Bracket for three post insulators in the metering cubicle of a 10 kV switchboard. They steady the bars below three fuses.

Datum: cubicle's front left corner on the floor; x right, y back, z up.
- Fixed to the left side wall, inner face x 1.9.
- Insulators: feet in the plane x 207.1, pointing right, at y 250, 460 and 670, z 670. Each has an M12 x 1 stud that stands 12 mm out of its foot, is earthed through the bracket and ends in a solder tap that must stay reachable.
- Three screened leads of 3 mm run forward from the taps and need tying.
- Load: a fitter pulling a fuse, 200 N to the right on one insulator. Fuses of 2 A lie upstream, so fault forces are negligible.
- Indoors, damp.
- 100 a year.

The insulators stand 205 mm off the wall, so the bracket is a wide hat: a web, two legs and two feet from one strip of S235 plate, 4.76 thick and 90 high. It is laser-cut, bent four times and welded to the wall by its 38 mm feet, which also gives the earth path. The back stays open for the solder taps.

The legs stand at y 135 and 750, outside all three insulators. The worst pull is on the middle one: 200 N x 615 / 4 = 31 N m. Where the M12 hole leaves 78 mm of height, the plate sees about 104 MPa, under half its yield. So the web needs no flanges.

The holes are tapped M12 x 1, and the plate gives more than four threads. The insulators screw straight in, without nuts. A pair of 5 mm holes beside each one takes a cable tie. Powder coating follows welding, with the threads masked.

The model, in build123d:

```python
"""Carrier A. It is welded to the left side wall and carries the three insulators. Only the carriers of cubicles D and E also carry an earthing shaft."""

from itertools import accumulate
from math import copysign, cos, radians, sin
from build123d import *

LEFT, RIGHT, FRONT, BACK, DOWN, UP = (-1, 0, 0), (1, 0, 0), (0, -1, 0), (0, 1, 0), (0, 0, -1), (0, 0, 1)
TURNS = {LEFT: (0, -90, 0), RIGHT: (0, 90, 0), FRONT: (90, 0, 0), BACK: (-90, 0, 0), DOWN: (180, 0, 0), UP: (0, 0, 0)}
CUT = Mode.SUBTRACT


def facing(way, x, y, z):
    """A place whose z axis points that way: where a screw's head or an instrument's face looks."""
    return Pos(x, y, z) * Rot(*TURNS[way])


def polar(radius, angle, about=(0, 0)):
    return about[0] + radius * cos(radians(angle)), about[1] + radius * sin(radians(angle))


T = 1.9  # 2 mm sheet
THICK = 4.76
FINE = 12
SLIP = 0.2  # holes that a pin slips into are cut so much over size
BAYS = "ABCDE"
METERING = "A"
FUSED = "DE"
WIDTH = 550
LENGTH = WIDTH * len(BAYS)
BAY_X = {bay: k * WIDTH for k, bay in enumerate(BAYS)}
FLOOR_Z = 70
WALL_Y = 100
DUCT_D = 30
METER_W, INCOMER_W = 250, 450
FEEDER_W = (LENGTH - METER_W - INCOMER_W) / 4
SEAMS = list(accumulate((METER_W, INCOMER_W, *[FEEDER_W] * 4), initial=0))
PANEL_X = dict(zip(BAYS, SEAMS[1:]))
BREAKER_X = 305
HEATING_X = 342
SOCKET = (80, 1388)  # the switch spindle on its fascia
CENTRES = 90
SLANT = 60
SWITCH_AT = polar(CENTRES, SLANT + 180)
AXIS_X = SOCKET[0] - SWITCH_AT[0]
POLE_X = {bay: PANEL_X[bay] + AXIS_X - BAY_X[bay] for bay in BAYS}
POLE_PITCH, MIDDLE_POLE = 210, 460
POLES = [MIDDLE_POLE + k * POLE_PITCH for k in (-1, 0, 1)]
EARTH_X = -85
BAR_T = 7.94
BAR_X = 30
INSULATOR_Z = 670
INSULATOR_H = 130
CARRIER_X, CARRIER_H, CARRIER_YS, CARRIER_FOOT = BAR_X + BAR_T + INSULATOR_H, 90, (135, 750), 38
CARRIER_LIP, CARRIER_LIP_YS = 40, (205, 715)
WEB_X = {bay: POLE_X[bay] + (CARRIER_X + THICK / 2) * (-1 if bay == METERING else 1) for bay in BAYS}
EARTHER_X = 210
EARTHER_Z = 815
EARTHER_D = 25.4
UPSTAND_X = 75
CLEAT_Z = 135
CT_Z = 225
KEY_PEGS = [(0, -21), (0, 21)]
KEY_PEG_D = 10
RISER_X = 530
GROMMET_Y = 50
TIE_HOLE = 5
TIE_SPAN = 12
BUS_Z = 1824
TROUGH_Z = 1240
HEATER_TIE_Z = 1675


def ties(bay):
    """Where a cubicle's sheets have two holes for a cable tie: the middle, the way of the bundle and the way that the sheet faces."""
    x, side = POLE_X[bay], -1 if bay == METERING else 1
    wall = {"low": (RISER_X, 1295, UP), "middle": (RISER_X, 1590, UP), "high": (RISER_X, 1690, UP), "top": (RISER_X, 1755, UP),
            "sensor tie": (x + 90, 1650, RIGHT), "heater tie": (RISER_X - 60, HEATER_TIE_Z, RIGHT),
            "trough left": (x + 140, TROUGH_Z, RIGHT), "trough right": (470, TROUGH_Z, RIGHT),
            "bus left": (70, BUS_Z, RIGHT), "bus in": (BREAKER_X - 50, BUS_Z, RIGHT), "bus out": (BREAKER_X + 50, BUS_Z, RIGHT),
            "bus right": (490, BUS_Z, RIGHT)}
    if bay == METERING:
        wall |= {"trough left": (315, TROUGH_Z, RIGHT), "meter tie": (205, 1310, UP), "heater tie": (400, 1662, RIGHT),
                 "bus out": (HEATING_X + 35, BUS_Z, RIGHT)}
    floor = {f"floor {k}": ((x - 140 if bay == METERING else x + EARTH_X, y - 130, FLOOR_Z), BACK, UP) for k, y in enumerate(POLES, 1)}
    places = {"Front wall": {key: ((u, WALL_Y, z), along, FRONT) for key, (u, z, along) in wall.items()},
              "Floor": floor | {"floor front": ((450, 60, FLOOR_Z), RIGHT, UP)},
              "Duct": {f"duct {k}": ((WIDTH - DUCT_D - T / 2, GROMMET_Y, 230 * k), UP, RIGHT) for k in range(1, 6)},
              "Carrier": {f"carrier {k}": ((x + side * (CARRIER_X + THICK), y - 65, INSULATOR_Z - 28), BACK, (side, 0, 0))
                          for k, y in enumerate(POLES, 1)},
              "Gland plate": {"upstand": ((x + UPSTAND_X, POLES[0] - 72, (CLEAT_Z + CT_Z) / 2 - 3), BACK, LEFT)}}
    return {piece: {key: Plane(*place) for key, place in listed.items()} for piece, listed in places.items()}


def front(y):
    """The sketch plane at y, seen from the front. It extrudes toward the viewer."""
    return Plane.XZ.offset(-y)


def pad(plane, u0, u1, v0, v1, radius, amount, mode=Mode.ADD, draft=0):
    """A rectangle with round corners, extruded."""
    with BuildSketch(plane) as outline:
        with Locations(((u0 + u1) / 2, (v0 + v1) / 2)):
            RectangleRounded(u1 - u0, v1 - v0, radius)
    extrude(outline.sketch, abs(amount), dir=plane.z_dir * copysign(1, amount), taper=draft, mode=mode)


def holes(places, diameter, reach=8):
    """Holes along each place's z axis, so far to both sides of it."""
    with Locations(*places):
        Cylinder(diameter / 2, 2 * reach, mode=CUT)


def tie_holes(piece, bay=FUSED[0], datum=Pos()):
    holes([datum.inverse() * tie.location * Pos(0, s * TIE_SPAN / 2) for tie in ties(bay)[piece].values() for s in (-1, 1)], TIE_HOLE)


def bent(plane, line, thickness, amount, radius=None):
    """A strip bent along its middle line. The inside radius is one thickness, unless it is given or follows a corner's place."""
    radii = [p[2] if len(p) > 2 else radius or thickness for p in line]
    line = [Vector(p[:2]) for p in line]
    ways = [(b - a).normalized() for a, b in zip(line, line[1:])]
    lefts = [Vector(-w.Y, w.X) for w in (ways[0], *ways, ways[-1])]
    mitres = [(a + b) * (thickness / 2 / (1 + a.dot(b))) for a, b in zip(lefts, lefts[1:])]
    sides = {s: [p + m * s for p, m in zip(line, mitres)] for s in (1, -1)}
    with BuildSketch(plane) as section:
        Polygon(*sides[-1], *sides[1][::-1], align=None)
        for k in range(1, len(line) - 1):
            for s in sides:
                inside = ways[k - 1].cross(ways[k]).Z * s > 0
                fillet(section.vertices().sort_by_distance(sides[s][k])[0], radii[k] + thickness * (not inside))
    extrude(section.sketch, amount, dir=plane.z_dir)


bay = "A"

side, web = -1 if bay == METERING else 1, WEB_X[bay]
foot = WIDTH / 2 + side * (WIDTH / 2 - T - THICK / 2)
near, far = CARRIER_YS
with BuildPart() as carrier:
    bent(Plane.XY.offset(INSULATOR_Z - CARRIER_H / 2),
         [(foot, near - CARRIER_FOOT), (foot, near), (web, near), (web, far), (foot, far), (foot, far + CARRIER_FOOT)], THICK, CARRIER_H)
    holes([facing(RIGHT, web, y, INSULATOR_Z) for y in POLES], FINE + 2 * SLIP * (bay in FUSED))
    if bay not in METERING + FUSED:  # no fuse limits a ring's fault: two lips bear each pole's 190 N m
        for s in (-1, 1):
            edge = INSULATOR_Z + s * (CARRIER_H / 2 + 1.5 * THICK + 1)
            bent(front(CARRIER_LIP_YS[1]), [(web, edge - s * 12), (web, edge), (web + CARRIER_LIP, edge)], THICK, CARRIER_LIP_YS[1] - CARRIER_LIP_YS[0])
    tie_holes("Carrier", bay)
    if bay in FUSED:
        holes([facing(RIGHT, web, y + v, INSULATOR_Z) for y in POLES for _, v in KEY_PEGS], KEY_PEG_D + SLIP)
        x = POLE_X[bay] + EARTHER_X
        for y in CARRIER_YS:
            pad(front(y + THICK / 2), x - 25, x + 45, INSULATOR_Z, EARTHER_Z + 28, 15, THICK)
            holes([facing(FRONT, x, y, EARTHER_Z)], EARTHER_D + 0.3)

result = carrier.part
```
